Between nose and rear wheel, the left flank of a scrubbing robot is open below its floor plate. Design the cover that closes it. Datum: floor under the rear axle; x rearward, y here counted to the left, z up, in mm.

- Floor plate: underside at z 270. M4 threads at x −445 and −300, y 243. M6 screws pass up through the plate at x −160 and 88, y 250.
- An 8 mm water hose comes down at x −364, y 248.
- Tyre: Ø200, centre x 0, z 100, from y 226 to 284.
- The brush deck lifts underneath, near x −283: to about z 240 inside y 253, and z 226 inside y 281.
- Two sensors look sideways at x −268 and x 2, z 238, each with two Ø22 barrels 31 apart. A lamp with a Ø10.3 shank sits at x 68, z 238.
- The nose cover ends at x −470. Stay inside y 324.

It gets splashes and scuffs. Yearly need: 200.

The deck rises into this space and the wheel stands in it, so the cover is a top flange and an outer wall with a short return at the rear, open below and inboard. That shape forms well. I use 3.5 mm ABS sheet, vacuum-formed, routed and painted, which needs only a cheap form.

The flange lies under the floor plate with 0.1 mm of play. It has two 4.5 mm and two 6.6 mm holes for the screws and an 18 mm hole for the hose. The wall leans out by 0.045 toward the bottom, for release.

The lower edge follows what moves behind it. It runs at z 208 over the deck and drops to 144 just ahead of the wheel. From there it climbs to 205 over the tyre, whose top is at 200. Seen from the side, it clears the tyre by about 4 mm.

Sensor barrels pass through 22.5 mm holes and the lamp through 10.5 mm. Two creases run down the wall, near x −417 and x −188.

The part in CadQuery (millimetres):

```python
"""Left side cover. Here y counts to the right, against the brief: the cover is drawn at positive y and then mirrored to its place at negative y."""

import math
import cadquery as cq

SIDES = (-1, 1)
FLOOR_PLATE_Z = 270
COVER_WALL = 3.5
COVER_PLAY = 0.1  # between a formed cover and the plate that it is screwed to
SIDE_PLAN = [(-490, 309), (-417, 273), (-362, 304), (-222, 302), (-188, 284), (-172, 296), (114, 294), (114, 200)]
SIDE_EDGE = [(-468, 208), (-200, 208), (-96, 142), (-62, 205), (140, 205)]
SIDE_INNER_Y, SIDE_TOP, SIDE_DRAFT = 226, FLOOR_PLATE_Z - COVER_PLAY, 0.045
SIDE_CORNERS = [8, 8, 20, 8, -8, 12, 14, -12, 8]  # radii, negative where the plan turns inward
SIDE_RIM = 4  # radius along the top edge
SONAR_Z = 238
SONAR_PITCH = 31
NOTCH_Y = 236


def between(a, b, value, known=0):
    """The other coordinate on the line from a to b."""
    return a[1 - known] + (b[1 - known] - a[1 - known]) * (value - a[known]) / (b[known] - a[known])


def grown(plan, by):
    """A counter-clockwise polygon with every side moved outward."""
    out = []
    for a, b, c in zip([plan[-1], *plan], plan, [*plan[1:], plan[0]]):
        m, n = (cq.Vector(q[1] - p[1], p[0] - q[0], 0).normalized() for p, q in ((a, b), (b, c)))
        v = cq.Vector(b[0], b[1], 0) + (m + n) * (by / (1 + m.dot(n)))
        out.append((v.x, v.y))
    return out


def outline(points, radii):
    """A polygon with rounded corners, as a wire."""
    points = [cq.Vector(*p) for p in points]
    stops, edges = [], []
    for a, b, c, r in zip([points[-1], *points], points, [*points[1:], points[0]], radii):
        u, v = (a - b).normalized(), (c - b).normalized()
        half = u.getAngle(v) / 2
        stops.append((b + u * (r / math.tan(half)), b + (u + v).normalized() * (r / math.sin(half) - r), b + v * (r / math.tan(half))))
    for here, there, r in zip(stops, [*stops[1:], stops[0]], radii):
        if r:
            edges.append(cq.Edge.makeThreePointArc(*here))
        edges.append(cq.Edge.makeLine(here[2], there[0]))
    return cq.Wire.assembleEdges(edges)


def side_section(z, grow, corner):
    """The plan at height z, with its sides moved outward by grow and its corner radii changed by corner."""
    plan = [*SIDE_PLAN, (SIDE_PLAN[0][0], SIDE_PLAN[-1][1])][::-1]
    return outline([(x, y, z) for x, y in grown(plan, grow)], [abs(r + corner) for r in SIDE_CORNERS])


def side_form(wall):
    """The drafted body with its rounded top edge. With wall: the room inside it."""
    slope = math.atan(SIDE_DRAFT)
    flat, rise = math.cos(slope), math.sin(slope)
    half = (math.pi / 2 - slope) / 2
    reach = SIDE_RIM * math.tan(half)
    inset = wall * (1 - rise) / flat

    # height, growth and corner change where the rounding starts, at its sharp edge and where it ends
    start = (SIDE_TOP - reach * flat - wall * rise, reach * rise - wall * flat, -wall * flat)
    sharp = (SIDE_TOP - wall, -inset, -inset)
    end = (SIDE_TOP - wall, -reach, -reach)

    sections = []
    for k in range(7):
        t = k / 6
        weights = ((1 - t) ** 2, 2 * t * (1 - t) * math.cos(half), t**2)
        sections.append(side_section(*(sum(w * v for w, v in zip(weights, values)) / sum(weights) for values in zip(start, sharp, end))))

    bottom = 120 + wall
    foot = side_section(bottom, start[1] + SIDE_DRAFT * (start[0] - bottom), start[2])
    skirt = cq.Workplane(obj=cq.Solid.makeLoft([foot, sections[0]], True))
    rim = cq.Workplane(obj=cq.Solid.makeLoft(sections))
    faces = skirt.faces("not >Z").vals() + rim.faces("not <Z").vals()
    return cq.Workplane(obj=cq.Solid.makeSolid(cq.Shell.makeShell(faces)))


VALVE_AT = (-364, 305)
SIDE_SCREWS_X, BAY_SCREWS_X, SIDE_SCREW_Y, BAY_SCREW_Y = (-445, -300), (-160, 88), 243, 250


def side_seat(k, x):
    """On the drafted wall from corner k of the plan to the next, at the given x."""
    a, b = SIDE_PLAN[k], SIDE_PLAN[k + 1]
    n = cq.Vector(a[1] - b[1], b[0] - a[0], 0).normalized()
    out = SIDE_DRAFT * (SIDE_TOP - SONAR_Z)
    return cq.Plane(
        origin=(x + n.x * out, between(a, b, x) + n.y * out, SONAR_Z),
        xDir=(n.y, -n.x, 0),
        normal=(n.x, n.y, SIDE_DRAFT),
    )


def bores(plane, points, d, depth=6, above=1):
    """Drills for holes into the face at a plane, one at each point."""
    return cq.Workplane(plane).workplane(offset=-depth).pushPoints(points).circle(d / 2).extrude(depth + above)


# the formed cover, cut off at its inner side and its front end
cover = side_form(0).cut(side_form(COVER_WALL), clean=False)
cover = cover.intersect(
    cq.Workplane("XY", origin=(SIDE_EDGE[0][0], SIDE_INNER_Y, 130)).box(200 - SIDE_EDGE[0][0], 320 - SIDE_INNER_Y, 170, centered=False),
    clean=False,
)

# the lower edge
lower = [(SIDE_EDGE[0][0] - 20, SIDE_EDGE[0][1]), *SIDE_EDGE[1:], (SIDE_EDGE[-1][0], 110), (SIDE_EDGE[0][0] - 20, 110)]
lower_edge = outline([(x, SIDE_INNER_Y - 0.5, z) for x, z in lower], [0, 40, 5, 50, 0, 0, 0])
trim = cq.Solid.extrudeLinear(lower_edge, [], cq.Vector(0, 312 - (SIDE_INNER_Y - 0.5), 0))
cover = cover.cut(cq.Workplane(obj=trim), clean=False)

# sonars and marker in the wall, screws and valve in the top
top = cq.Plane(origin=(0, 0, SIDE_TOP), xDir=(1, 0, 0), normal=(0, 0, 1))
sonar_pair = [(u * SONAR_PITCH / 2, 0) for u in SIDES]
for drills in (
    bores(side_seat(2, -268), sonar_pair, 22.5),
    bores(side_seat(5, 2), sonar_pair, 22.5),
    bores(side_seat(5, 68), [(0, 0)], 10.5),
    bores(top, [(x, SIDE_SCREW_Y) for x in SIDE_SCREWS_X], 4.5),
    bores(top, [(x, BAY_SCREW_Y) for x in BAY_SCREWS_X], 6.6),
    bores(top, [(VALVE_AT[0], NOTCH_Y + 14)], 18),
):
    cover = cover.cut(drills, clean=False)

result = cover.mirror("XZ")
```
